This part holds a desktop motion rig of up to 150 g on a monitor's top edge, where tape fixes it to the flat top (30 mm deep) and the square front face. Measured forward from that front face, an overhead arm stands on it with 45° conical seats, 8.2 mm wide and 1.3 mm deep, at 49.6 and 62.6 mm, each with a 2.5 mm pilot for an M3 x 12 screw from below; a controller tray has similar seats, 1.2 mm deep, at -16.6 and 19.4 mm, all on the centre line and on one level. A servo plate's back face is at 71.6 mm and the servos leave 36 mm between them, while a finger may push 5 N horizontally at a point 140 mm forward and 18 mm below the monitor's top; 100 are needed a year, for air up to 50 °C.

The bracket is a flat beam with a leg under it, leaving a clean square corner behind the leg for the monitor. The beam gives 25.9 mm of tape length on top and the leg 32 mm in front, both 24.5 mm wide.

PETG stands the 50 °C air, and printing needs no mould for 100 a year. It is printed on its side, so the layers run round the corner into the leg instead of parting there. Even with the whole weight hung 140 mm out plus the finger's pull, the 4 mm beam sees about (1.47 x 140 + 5 x 18) / 65 = 4.6 MPa. If the finger pushes sideways, it is 1.47 x 140 / 65 + 5 x 140 / 400 = 4.9 MPa.

A 4 mm wide rib stiffens the corner on the front side only, out of the monitor's way. It needs supports in the print.

Four conical pegs, 8 mm wide and 1.2 mm high, locate the arm and the tray. The two under the arm have 3.4 mm holes, so the M3 screws pass freely and pull the arm down.

The model, in build123d:

```python
"""Rear bracket. Origin: on the centre line, 75.6 mm forward of the monitor's front face, level with the end of the leg. x runs forward, z up."""

import math
from build123d import *

ON_BASE = (Align.CENTER, Align.CENTER, Align.MIN)
BEAM_W = 24.5
BEAM_T = 4
BEAM_REAR = -101.5
BEAM_FRONT = -4.5
LEG_X = -70.6  # front face
LEG_T = 5
LEG_H = 32
BEAM_TOP = LEG_H + BEAM_T
RIB_W = 4
RIB_H = 5
RIB_L = 28.5
RIB_HEEL_R = 6
RIB_NOSE_R = 10
RIB_COVE_R = 2
PEG_D = 8  # conical locating pegs on the beam
PEG_H = 1.2
M3_CLEAR = 3.4
FOOT_SCREWS = (-13, -26)  # x
TRAY_X = -74.2  # middle
TRAY_PEGS = (-18, 18)  # from the middle

rib_z, rib_end, heel = LEG_H - RIB_H, LEG_X + RIB_L, (LEG_X + RIB_HEEL_R, LEG_H - RIB_H - RIB_HEEL_R)
with BuildPart() as bracket:
    with BuildSketch(Plane.XZ) as rib:
        Polygon((LEG_X - LEG_T, heel[1]), heel, (heel[0], rib_z), (rib_end - RIB_H, rib_z), (rib_end + BEAM_T, BEAM_TOP), (LEG_X - LEG_T, BEAM_TOP), align=None)
        fillet(rib.vertices().sort_by_distance((rib_end - RIB_H, rib_z))[0], RIB_NOSE_R)
        with Locations(heel):
            Circle(RIB_HEEL_R, mode=Mode.SUBTRACT)
    extrude(amount=BEAM_W / 2, both=True)
    with BuildSketch(Plane.YZ) as tee:  # the rib's section, coved into the beam
        with Locations((0, LEG_H)):
            Rectangle(BEAM_W, BEAM_T, align=(Align.CENTER, Align.MIN))
            Rectangle(RIB_W, LEG_H, align=(Align.CENTER, Align.MAX))
        fillet([v for v in tee.vertices() if math.isclose(v.Y, LEG_H) and abs(v.X) < RIB_W], RIB_COVE_R)
    extrude(amount=BEAM_REAR, mode=Mode.INTERSECT)
    with BuildSketch(Plane.XZ):  # beam and leg
        with Locations((BEAM_REAR, LEG_H)):
            Rectangle(BEAM_FRONT - BEAM_REAR, BEAM_T, align=Align.MIN)
        with Locations((LEG_X - LEG_T, 0)):
            Rectangle(LEG_T, LEG_H, align=Align.MIN)
    extrude(amount=BEAM_W / 2, both=True)
    with Locations(*[(x, 0, BEAM_TOP) for x in (*FOOT_SCREWS, *[TRAY_X + at for at in TRAY_PEGS])]):  # pegs for the arm and the tray
        Cone(PEG_D / 2, PEG_D / 2 - PEG_H, PEG_H, align=ON_BASE)
    with Locations(*[(x, 0, BEAM_TOP + PEG_H) for x in FOOT_SCREWS]):
        Hole(M3_CLEAR / 2)

result = bracket.part
```
